On top of a robot's steel column sits the plate that the arm is bolted to. It also closes the arm's open foot from below.

- Below: a square tube, 200 mm across with R15 corners, welded on all round.
- Above: the arm's Ø245 mm foot. Take the column's axis as datum, with 0° square to one flat of the tube.
- Six M10 screws on a 210 mm circle, at 30° and every 60° on, reach 11 mm below the mounting face.
- Two 8 × 20 mm dowels stand at 0° and 180° on the same circle, half of their length exposed.
- An O-ring in the foot seals on the face between Ø187 and Ø195.
- Moment from the arm: 740 N m from any side.
- Water must not enter the column. Floors are hosed daily.
- Needed: 1,000 a year.

The outline has to serve two shapes, so I lay a 210 mm square over a Ø245 disc. The square leaves a 5 mm ledge for the weld along the tube, and the disc carries the whole foot.

It is laser cut from stainless 304 plate. Welding pulls a plate out of flat, so the face is ground afterwards, to 19.5 mm thickness, and only then drilled. That gives the O-ring a true surface and the dowels true positions.

The M10 threads are blind: 13.5 mm of thread in holes 16 mm deep at full width, which leaves 3.5 mm of steel. The 8.5 mm drill's 118° point, not drawn here, goes 2.6 mm deeper and leaves about 1 mm at its tip: still closed, but the drill's depth stop must be set with care. Through holes would open into the column, or break out at its weld where the 210 mm circle crosses the tube's flats. The moment adds only 2 × 740 / (6 × 0.105) = 2.3 kN to the most loaded screw.

The dowel holes are blind too, 10.5 mm deep with a drill point below, and 0.03 mm under size for a press fit.

The part in FreeCAD (millimetres):

```python
"""Pedestal head. It closes the foot from below."""

from math import cos, radians, sin
import FreeCAD as App
import Part
from FreeCAD import Vector

PITCH = {2: 0.4, 3: 0.5, 4: 0.7, 5: 0.8, 6: 1, 8: 1.25, 10: 1.5, 12: 1.75}
FOOT_R = 122.5
FOOT_BOLT_R = 105
FOOT_BOLT = 10
FOOT_PIN = 8
FOOT_PIN_ANGLES = (0, 180)
PIN_HOLE = 10.5
PIN_GRIP = 0.03
COLUMN_W = 200
COLUMN_CORNER = 15
HEAD_T = 19.5
HEAD_TAP = 13.5  # blind


def polar(r, angle):
    return r * cos(radians(angle)), r * sin(radians(angle))


def circle_of(r, count):
    """Evenly spaced points, which straddle +x."""
    return [polar(r, 180 / count + 360 * k / count) for k in range(count)]


def holes(points, d, depth):
    """Cylinders from the top of the head down."""
    return [Part.makeCylinder(d / 2, depth, Vector(x, y, HEAD_T - depth)) for x, y in points]


def foot_pins():
    return [polar(FOOT_BOLT_R, angle) for angle in FOOT_PIN_ANGLES]


width = COLUMN_W + 10
square = Part.makeBox(width, width, HEAD_T, Vector(-width / 2, -width / 2, 0))
corners = [e for e in square.Edges if e.BoundBox.ZLength > HEAD_T / 2]
square = square.makeFillet(COLUMN_CORNER + 5, corners)

# The seam of the disc lies inside a corner of the square
disc = Part.makeCylinder(FOOT_R, HEAD_T).rotated(Vector(0, 0, 0), Vector(0, 0, 1), 45)
head = square.fuse(disc).removeSplitter()

head = head.cut(holes(circle_of(FOOT_BOLT_R, 6), FOOT_BOLT, HEAD_TAP))
head = head.cut(holes(circle_of(FOOT_BOLT_R, 6), FOOT_BOLT - PITCH[FOOT_BOLT], HEAD_TAP + 2.5))
head = head.cut(holes(foot_pins(), FOOT_PIN - PIN_GRIP, PIN_HOLE))
head = head.cut([
    Part.makeCone(0, FOOT_PIN / 2 - 0.1, 2.4, Vector(x, y, HEAD_T - PIN_HOLE - 2.4))
    for x, y in foot_pins()
])

result = head
Part.show(result)
```
